- Holds the forward dome camera of a sewer survey float.
- Datum: x aft from the deck's bow edge, y from the centreline, z up from the hatch's top face.
- Camera: 128 across, 0.55 kg, three M4 on an 85 circle, lead through its middle. Its base centre is at x 76, z 67, and it looks forward and 4° down.
- Two rails run fore and aft, with facing webs at y ±73.5. They are welded, so their spacing may be off by a millimetre. The webs have 5.5 mm holes every 30 mm from x 67, at z 21.5.
- Lamps stand outboard of y ±74.5 from x 95 to 175.
- The lead runs aft between the rails.
- Five are made each year.

The rails already stand on both sides of the camera, so the bracket is a face with two cheeks that drop between them.

- **Width.** 145 mm over the cheeks leaves 1 mm to each web. Slotted shims fill whatever gap the welding leaves, and the cheeks also clear the lamps by 2 mm.
- **Holding.** Each cheek has two 8 × 6 slots at x 127 and 157, over the rail's holes. The camera's moment there is about 0.55 × 9.81 × 0.1 = 0.5 N m.
- **Sheet.** 2.5 mm 5052-H32, laser-cut and bent. The cheeks are roughly triangular: tall at the face, which they hold over nearly its full height, and low at the tail.
- **Face.** It is tilted 4° by the shape of the cheeks, with three 4.5 mm holes and a 20 mm hole for the lead. A lip folded back along the top stiffens its free edge. Small reliefs let lip and cheeks bend without tearing, and the corners are then welded.

The part in CadQuery (millimetres):

```python
"""Camera bracket."""

import math
import cadquery as cq


def sin(degrees):
    return math.sin(math.radians(degrees))


def cos(degrees):
    return math.cos(math.radians(degrees))


SKIN = 2.5
BEND_R = 2.5
CLEAR = {3: 3.4, 4: 4.5, 5: 5.5, 6: 6.6}
SHIM_T = 1
SCREW_SLOT = (8, 6)
GUNWALE_Z = 189.5
DECK_Z = GUNWALE_Z + SKIN
HATCH_T = 3
FRAME_LEDGE = 3
FRAME_Z = DECK_Z + FRAME_LEDGE
HATCH_Z = FRAME_Z + HATCH_T
RAIL_Y = 73.5
RAIL_PITCH = 30
RAIL_WEB_HOLE = 21.5
FORE_RAIL = dict(x=59, length=496, first=8, holes=17)
FORE_HOLES = [FORE_RAIL["x"] + FORE_RAIL["first"] + k * RAIL_PITCH for k in range(FORE_RAIL["holes"])]
CAMERA_SCREW_R = 42.5
CAMERA_HOLE = 20
FRONT_DIP = 4
CAMERA_X, CAMERA_Z = 76, 265
BRACKET_TOP, BRACKET_LOW, BRACKET_LIP, BRACKET_RELIEF = 62, 57, 9, 3
BRACKET_HALF = RAIL_Y - SHIM_T - SKIN - BEND_R
BRACKET_TAIL = [(168, 208), (168, 236)]
BRACKET_BOLTS = FORE_HOLES[2:4]

# The face's plane, about the camera's base
FACE = cq.Plane(
    origin=(0, 0, 0),
    xDir=(-sin(FRONT_DIP), 0, cos(FRONT_DIP)),
    normal=(cos(FRONT_DIP), 0, sin(FRONT_DIP)),
)


def from_camera(x, z):
    """A point (x, z) on the float, seen from the camera's base."""
    return x - CAMERA_X, z - CAMERA_Z


def on_side(x, z):
    """The (x, z) of a point x up the face and z in front of it."""
    p = FACE.toWorldCoords((x, 0, z))
    return p.x, p.z


def make_face():
    """The camera's face with its side bends and top lip, lying flat on XY."""
    half, top, low, relief = BRACKET_HALF, BRACKET_TOP, BRACKET_LOW, BRACKET_RELIEF
    outer = SKIN + BEND_R
    lip_length = 2 * (half - relief)

    plate = (
        cq.Workplane("XY")
        .polyline([
            (-low, -half), (top - relief, -half), (top, relief - half),
            (top, half - relief), (top - relief, half), (-low, half),
        ])
        .close()
        .extrude(SKIN)
        .pushPoints([(0, 0)])
        .circle(CAMERA_HOLE / 2)
        .cutBlind(SKIN)
        .polarArray(CAMERA_SCREW_R, 0, 360, 3)
        .circle(CLEAR[4] / 2)
        .cutBlind(SKIN)
    )
    side_bend = (
        cq.Workplane("XZ", origin=(-low, half, 0))
        .rect(low + top - relief, SKIN, centered=False)
        .revolve(90, (0, outer), (1, outer))
    )
    lip_bend = (
        cq.Workplane("YZ", origin=(top, 0, 0))
        .center(0, SKIN / 2)
        .rect(lip_length, SKIN)
        .revolve(90, (0, outer - SKIN / 2), (-1, outer - SKIN / 2))
    )
    lip = cq.Workplane("XY").box(SKIN, lip_length, BRACKET_LIP, centered=(False, True, False)).translate(
        (top + BEND_R, 0, outer)
    )
    return plate.union(side_bend).union(side_bend.mirror("XZ")).union(lip_bend).union(lip)


def make_cheek():
    """The cheek on the +Y side, with slots for the rail's bolts."""
    outer = SKIN + BEND_R
    outline = [
        on_side(BRACKET_TOP - BRACKET_RELIEF, outer),
        on_side(-BRACKET_LOW, outer),
        *[from_camera(*p) for p in BRACKET_TAIL],
        *[on_side(BRACKET_TOP + outer, depth) for depth in (14, 9)],
    ]
    sketch = cq.Sketch().polygon([*outline, outline[0]]).vertices(">X").fillet(3)
    return (
        cq.Workplane("XZ", origin=(0, BRACKET_HALF + outer, 0))
        .placeSketch(sketch)
        .extrude(SKIN)
        .pushPoints([from_camera(x, HATCH_Z + RAIL_WEB_HOLE) for x in BRACKET_BOLTS])
        .slot2D(*SCREW_SLOT)
        .cutBlind(SKIN)
    )


def make_camera_bracket():
    face = cq.Workplane(obj=make_face().val().moved(cq.Location(FACE)))
    cheek = make_cheek()
    return face.union(cheek).union(cheek.mirror("XZ"))


result = make_camera_bracket()
```
